A mains transformer of 3.6 kg is bolted by one face to an amplifier chassis, and its far face needs hanging from the cabinet's top. An M5 screw comes down through the top for this. From that screw's axis and the underside of the top, the transformer's far face lies 13 mm behind. Its two upper M4 bolts are 26 mm down, 13 and 77 mm to the left. A cover bulges from the same face, starting 34 mm down. In a jolt of three times the weight, half the load, 53 N, comes this way. The screw is driven from above, with no room for a spanner below. 150 a year.

An angle does it: one leg under the cabinet top, one down the transformer's face. It is laser cut from 3 mm S235 steel, bent once and zinc plated. The length is 94 mm, to span both bolts and the screw. The 33 mm hanging leg stops 1 mm above the cover.

The screw pulls 11.5 mm from the middle of the hanging leg, so the top leg bends with 53 × 11.5 = 610 Nmm. Even if only 18 mm of its length round the screw works, that is about 23 MPa, a tenth of yield.

An M5 nut is clinched into a 6.4 mm hole, since no spanner fits. The hole's edge is under 4 mm from the bend and would pull oval, so it is drilled after bending. The bolt holes are 5 mm, which lets the stay settle against the wood.

CAD program (CadQuery, mm):

```python
"""Transformer stay. Hangs the power transformer's far face from the M5 screw in the cabinet's top.

The origin is at the stay's left end, where the transformer's far face meets the level of the top's underside;
the screw's axis is at x = 85, y = -13.
"""

import cadquery as cq

HEIGHT = 595
DEPTH = 250
WALL = 18
CLOTH = 1
FOOT_H = 18
FLOOR = FOOT_H + CLOTH + WALL
INSIDE_H = HEIGHT - 2 * WALL
CEILING = FLOOR + INSIDE_H
REAR_PLY = 6
M5_CLINCH = 6.4
LOOSE_CLEAR = 5
CHASSIS_H = 140
CHASSIS_D = 85
CHASSIS_Y = DEPTH - REAR_PLY - CLOTH - CHASSIS_D
CHASSIS = cq.Vector(0, CHASSIS_Y, CEILING - CLOTH - CHASSIS_H / 2)
HANGER_X = 250
STAY_Y = 95
POWER_AT = (205, 5)
POWER_W = 80
STACK = 50
POWER_BOLTS = [(POWER_AT[0] + x, POWER_AT[1] + y) for y in (-40, 40) for x in (-32, 32)]
STAY_L, STAY_H, STAY_W, STAY_T, STAY_R = 94, 33, 28, 3, 3
STAY = cq.Vector(POWER_AT[0] - POWER_W / 2, CHASSIS_Y - STACK, CEILING)
STAY_NUT = (HANGER_X - STAY.x, STAY_Y - STAY.y)
STAY_BOLTS = [(x - STAY.x, y + CHASSIS.z - CEILING) for x, y in POWER_BOLTS[2:]]

stay = (
    cq.Workplane("YZ")
    .polyline([
        (0, 0),
        (-STAY_W, 0),
        (-STAY_W, -STAY_T),
        (-STAY_T, -STAY_T),
        (-STAY_T, -STAY_H),
        (0, -STAY_H),
    ])
    .close()
    .extrude(STAY_L)
    .edges("|X")
    .edges(cq.selectors.NearestToPointSelector((STAY_L / 2, -STAY_T, -STAY_T)))
    .fillet(STAY_R)
    .edges("|X")
    .edges(">Y and >Z")
    .fillet(STAY_T + STAY_R)
)
stay = (
    stay.copyWorkplane(cq.Workplane("XY"))
    .pushPoints([STAY_NUT])
    .hole(M5_CLINCH)
    .copyWorkplane(cq.Workplane("XZ", origin=(0, -STAY_T, 0)))
    .pushPoints(STAY_BOLTS)
    .hole(LOOSE_CLEAR)
)

result = stay
```
